A toothed belt and two pulleys run on the side of a robot's shoulder turret and must be closed off from fingers, chips and coolant mist; 200 a year, for six years, in the robot's white. Coordinates count from the waist axis and the foot's underside. The flat seat follows a 78 mm radius round the shoulder axis at (50, 385), narrows downward past a radius of 50 mm about (-40, 300) behind and a hollow one of 48 mm about (112, 273) in front, and ends above the turret's round skirt in two corners of 10 mm radius about (-74, 239) and (52.5, 242). Between these the lower edge is nearly straight, with a short hollow arc of 60 mm radius about (-4, 176) in its middle. Tangents join all the arcs. M3 threads lie at (55.5, 239), (67.5, 303), (121.5, 372), (60, 456.5), (-44, 374) and (-77, 236). They take the robot's standard shoulder screws, with a 6 mm head and a 4 mm shoulder that seats on the casting. A foam gasket, 1.3 mm thick when closed, lies between. The drive stands up to 10.5 mm above the seat.

The cover carries no load but the foam's push, about 0.09 N on each millimetre of rim, so thin plastic will do. ABS moulded in white needs no paint, and 1,200 pieces over six years share the mould.

The wall is 2.5 mm. The shape curves over from rim to top like a shallow dome, 25 mm high. That clears the drive with ease, stiffens the thin wall and lets chips slide off. Even at the rim the flank leans in by 6 to 7°, so it leaves the mould freely. The lower edge rises a little toward its middle, as the skirt does below it.

Each screw sits in a round well, just wide enough for its head. The well's floor is 2.7 mm thick: with 1.3 mm of foam it adds up to the screw's 4 mm shoulder. The screw can therefore be tightened hard on the casting while the foam is squeezed by the same amount everywhere. The holes are 4.8 mm, which gives the shoulder some play. A small pad on the rear edge takes the mould's gate, away from the sealing face.

The part in CadQuery (millimetres):

```python
"""Turret belt cover, seen from outside: x runs forward from the waist axis, y up from the foot's underside. Its rim stands on z = 0, which is 1.3 mm off the seat."""

import math
import cadquery as cq

SHOULDER_X, SHOULDER_Z = 50, 385
FOAM_FITTED = 1.3
COVER_SCREW_L = 4
COVER_WALL, COVER_FLOOR, COVER_HOLE = 2.5, COVER_SCREW_L - FOAM_FITTED, 4.8
COVER_ROOT, GATE_PAD = 1.2, (0.2, 5, 2.5)  # the radius inside a cover where a screw's boss meets the wall; the pad at its back that keeps the gate off the seal
BARREL_R = 78
TURRET_CROWN = [(112, 273, -48), (SHOULDER_X, SHOULDER_Z, BARREL_R), (-40, 300, 50)]
TURRET_SILL = [(-74, 239, 10), (-4, 176, -60), (52.5, 242, 10)]  # the covers' lower edge follows the skirt
TURRET_SIDE = [*TURRET_CROWN, *TURRET_SILL]
TURRET_SCREWS = [(55.5, 239), (67.5, 303), (121.5, 372), (60, 456.5), (-44, 374), (-77, 236)]
TURRET_COVER = [(0, 0, 0), (4, 0.5, 0.4), (8, 2.8, 0.8), (13, 7.5, 1.6), (18, 14, 3.5), (22, 25, 8), (24, 35, 14), (25, 44, 22)]  # height, inset of the crown, inset of the sill
WELL_R = 3.3  # the turret covers' screws sit in round wells


def tan(degrees):
    return math.tan(math.radians(degrees))


def polar(r, degrees):
    return r * math.cos(math.radians(degrees)), r * math.sin(math.radians(degrees))


def outline(circles, z, inset=0.0, least=1.0):
    """The outline at height z whose sides are moved in by inset; corners keep a radius of least."""
    normals = []
    for (u0, v0, r0), (u1, v1, r1) in zip(circles, circles[1:] + circles[:1]):
        normals.append(math.degrees(math.atan2(v1 - v0, u1 - u0) - math.acos((r0 - r1) / math.hypot(u1 - u0, v1 - v0))))
    arcs = []
    for k, (u, v, r) in enumerate(circles):
        start = normals[k - 1]
        sweep = (normals[k] - start) % 360 - 360 * (r < 0)
        radius = r - inset
        if r > 0 and radius < least:
            du, dv = polar((least - radius) / math.cos(math.radians(sweep / 2)), start + sweep / 2)
            u, v, radius = u - du, v - dv, least
        arcs.append([(u + x, v + y) for x, y in (polar(radius, start + sweep * f) for f in (0, 0.5, 1))])
    wire = cq.Workplane("XY", origin=(0, 0, z)).moveTo(*arcs[0][0]).threePointArc(*arcs[0][1:])
    for first, middle, last in arcs[1:]:
        wire = wire.lineTo(*first).threePointArc(middle, last)
    return wire.close().val()


def eased(rows, at):
    """The row whose first value is at, and its slopes, on curves that pass through the rows and never overshoot them."""
    rates = [[(v - u) / (b[0] - a[0]) for u, v in zip(a, b)] for a, b in zip(rows, rows[1:])]
    slopes = [rates[0], *([2 * p * q / (p + q) if p * q > 0 else 0 for p, q in zip(a, b)] for a, b in zip(rates, rates[1:])), rates[-1]]
    k = min(sum(r[0] <= at for r in rows), len(rows) - 1) - 1
    h = rows[k + 1][0] - rows[k][0]
    t = (at - rows[k][0]) / h
    row = [
        (1 + 2 * t) * (1 - t) ** 2 * a + t * (1 - t) ** 2 * h * p + t * t * (3 - 2 * t) * b + t * t * (t - 1) * h * q
        for a, b, p, q in zip(rows[k], rows[k + 1], slopes[k], slopes[k + 1])
    ]
    return row, [p + (q - p) * t for p, q in zip(slopes[k], slopes[k + 1])]


def crown_body(wall=0.0, count=14):
    """A cover that curves over from its rim to its top, or with wall the room inside it."""
    run = [0]
    for a, b in zip(TURRET_COVER, TURRET_COVER[1:]):
        run.append(run[-1] + math.dist(a[:2], b[:2]))
    rows, sections = [(s, *level) for s, level in zip(run, TURRET_COVER)], []
    least = min(abs(r) for *_, r in TURRET_SIDE) - wall
    for i in range(count):
        (_, height, *insets), (_, rise, *leans) = eased(rows, run[-1] * (i / (count - 1)) ** 1.3)
        flank, sill = (inset + wall * math.tan(math.atan2(rise, lean) / 2) for inset, lean in zip(insets, leans))
        circles = TURRET_CROWN + [(u, v + sill - flank, r) for u, v, r in TURRET_SILL]
        sections.append(outline(circles, height - wall, flank, least))
    return cq.Workplane(obj=cq.Solid.makeLoft(sections))


def notches(wall=0.0):
    """The recess for each screw head: a round well."""
    low, top = -3 if wall else COVER_FLOOR, TURRET_COVER[-1][0] + 1
    r_low, r_top = (WELL_R + wall + (z - COVER_FLOOR) * tan(1.5) for z in (low, top))
    well = cq.Solid.makeCone(r_low, r_top, top - low, cq.Vector(0, 0, low))
    return cq.Workplane("XY").pushPoints(TURRET_SCREWS).eachpoint(lambda at: well.moved(at))


# On its pad, where the rim lies farthest back
back_x, back_y, back_r = TURRET_CROWN[-1]
pad = cq.Workplane("XY", origin=(back_x - back_r - GATE_PAD[0], back_y, 0)).box(
    COVER_WALL / 2, *GATE_PAD[1:], centered=(False, True, False)
)

screw_holes = cq.Workplane("XY").pushPoints(TURRET_SCREWS).circle(COVER_HOLE / 2).extrude(1.5 * COVER_FLOOR, both=True)

# The room inside, rounded where the screws' bosses meet the wall
room = crown_body(COVER_WALL).cut(notches(0.8 * COVER_WALL))
room = (
    room.faces("%CONE")
    .edges()
    .filter(lambda e: e.geomType() != "LINE" and e.BoundingBox().zmax > 0)
    .fillet(COVER_ROOT)
)

cover = crown_body().cut(notches()).union(pad).cut(screw_holes).cut(room)

result = cover
```
